- Needed: 300 a year, one for each wafer-dipping basket. The user lifts and lowers the basket by it.
- Datum: centre of the basket's flat seat for the handle, z up.
- Socket below the seat, in PTFE: mouth countersunk to 8.5 mm, bore 7.5 mm to 8.5 mm deep, M7 × 1 thread to 24.5 mm deep, then a 6 mm drain hole.
- The wafer's way in passes 5.5 mm from the axis; stay clear of it above the seat.
- Fingertips hold it from 180 mm above the seat upwards.
- Room-temperature loads at the top: 10 N straight up, or 1 N sideways.
- It must unscrew by hand for cleaning, yet not work loose when the thread's preload has crept away.
- The lower end is wetted by hydrofluoric acid, piranha and TMAH at up to 150 °C. No metal, no core.

With these acids and no core allowed, the handle is solid PTFE, which also grows with heat just as its socket does. It is turned from 10 mm rod, whose surface stays as bought and clears the wafer's way by 0.5 mm. A length of 200 mm leaves 20 mm to grip above the 180 mm mark.

The sideways push gives 200 N mm at the seat. A thread there, with a 5.77 mm root, would reach 10.6 MPa, past PTFE's yield of about 10. So the stud starts with a plain pilot, 7.58 × 6 mm, at 4.7 MPa. Being 0.08 mm tight in the bore, it brakes the thread without preload until it creeps slack. From then on nothing keeps the handle from working loose, so that need is met only for a time. The basket must therefore ship with the instruction to screw the handle finger tight, to 0.1 N m, before every dip; the thread has 14 turns to go before it lets the basket fall. A 0.5 mm radius eases the pilot's root, and a 1 mm taper leads it in.

The M7 thread ends 22.5 mm down: 14 mm engaged, and 2 mm short of the socket's last thread, so the shoulder is the stop. The tip has a 0.8 mm chamfer to start it.

CAD program (CadQuery, mm):

```python
"""Handle. The origin is the middle of the shoulder that seats on the boss."""

import cadquery as cq

ROD_D = 10
ROD_L = 200
ROD_EDGE_R = 0.5
THREAD_D, THREAD_PITCH = 7, 1  # ISO 261 M7 coarse, finger tight at 0.1 N m
BORE_D = 7.5  # reamed for the pilot
PILOT_D = BORE_D + 0.08  # tight in the bore: takes the bending, shuts the mouth and brakes the thread
PILOT_L, PILOT_LEAD = 6, 1
ROOT_R = 0.5  # between pilot and shoulder
PLAIN_L = PILOT_L + 2 * THREAD_PITCH  # pilot and the thread's run-out
BORE_DEPTH = PLAIN_L + THREAD_PITCH / 2
STUD_L = BORE_DEPTH + 2 * THREAD_D
STUD_CHAMFER = 0.8

# Rod
rod = (
    cq.Workplane("XY")
    .circle(ROD_D / 2)
    .extrude(ROD_L)
    .faces(">Z")
    .edges()
    .fillet(ROD_EDGE_R)
)

# Stud: pilot, lead-in and a thread that runs out without a groove
stud = (
    cq.Workplane("XZ")
    .polyline([
        (0, 0),
        (0, -STUD_L),
        (THREAD_D / 2, -STUD_L),
        (THREAD_D / 2, -PILOT_L - PILOT_LEAD),
        (PILOT_D / 2, -PILOT_L),
        (PILOT_D / 2, 0),
    ])
    .close()
    .revolve(360, (0, 0), (0, 1))
    .faces("<Z")
    .edges()
    .chamfer(STUD_CHAMFER)
)

handle = (
    rod.union(stud)
    .edges("%CIRCLE")
    .filter(lambda e: abs(e.Center().z) < 1e-3 and e.radius() < PILOT_D / 2 + ROOT_R)
    .fillet(ROOT_R)
)

result = handle
```
